What we need here is the front wall of a gel imager's lamp drawer. It closes the end of a 304 stainless hood, 300 wide and 70 high outside, whose top edges are rounded to 2.4 mm. The joint must be tight, as spills run down this face and lamps lie behind it.

Positions are from the centre line and the lower edge:

- Bow handle: two M4 threads at ±32, height 33. Pull is 40 N at most.
- Shield holder, a bar 286 x 18 x 18 across the top of the face: M3 screws from the front at ±121, height 61. Lifting the shield takes about 20 N.
- Reed switch, M8 body, behind the holder: centre line, height 61.
- Rocker switch: body 22 wide, 28 high, centred at +125, height 25. Its barbs grip a 1.2 mm panel.

Inside, a lamp pan begins 1.7 mm behind the outer face. Its wall stands from 2 to 16 mm above the lower edge and is notched round the rocker switch. The face is wiped with water and 70% ethanol. Yearly need: 300.

A flat plate is enough, since the hood stiffens it along the top and both sides. It is laser-cut from 1.2 mm stainless 304, the hood's own steel, so an unbroken weld can seal the joint and be ground flush. It is then powder coated. The thickness suits the rocker's barbs and leaves 0.5 mm to the lamp pan. The top corners are rounded to 2.4 mm to follow the hood's bends.

The holder's screws come from the front and need threads here. In 1.2 mm an M3 thread has only 1.2 / 0.5 = 2.4 turns, so the two holes are 4.2 mm for pressed-in nuts. These must be of hardened stainless steel, as common ones are too soft to bite into 304. The handle has threads of its own, so plain 4.5 mm holes let its screws in from behind. At the 40 N limit each takes 20 N.

The reed switch has an 8.2 mm hole, which the holder covers against spills. The rocker's cut-out is 22.2 x 28.2, a play of 0.1 mm a side in bare steel. A powder coat of about 0.08 mm would leave only 0.02 mm of it and make the panel 1.36 mm thick for the barbs. So the cut-out's edges must be masked before coating, and on both faces the 25 x 31 mm that the switch's rim covers.

CAD program (CadQuery, mm):

```python
"""Drawer front. Its lower edge is at z = 45, its outer face at y = 0."""

import cadquery as cq

T = 1.2
M4_CLEAR = 4.5
M3_CLINCH = 4.2
DRAWER_X = 150
DRAWER_Z = 45
TABLE = 115
HOLDER_H = 18
TAB_X = 121
TAB_Z = TABLE - HOLDER_H / 2
SENSOR_D = 8
HANDLE_Z, HANDLE_PITCH = 78, 64
ROCKER = (125, 0, 70)
ROCKER_W = 22
ROCKER_H = 28

result = (
    cq.Workplane("XZ")
    .moveTo(0, (DRAWER_Z + TABLE) / 2)
    .rect(2 * DRAWER_X, TABLE - DRAWER_Z)
    .extrude(-T)
    .edges("|Y and >Z")
    .fillet(2 * T)
    .pushPoints([(s * TAB_X, TAB_Z) for s in (-1, 1)])
    .hole(M3_CLINCH)
    .pushPoints([(s * HANDLE_PITCH / 2, HANDLE_Z) for s in (-1, 1)])
    .hole(M4_CLEAR)
    .pushPoints([(0, TAB_Z)])
    .hole(SENSOR_D + 0.2)
    .pushPoints([(ROCKER[0], ROCKER[2])])
    .rect(ROCKER_W + 0.2, ROCKER_H + 0.2)
    .cutBlind(-T)
)
```
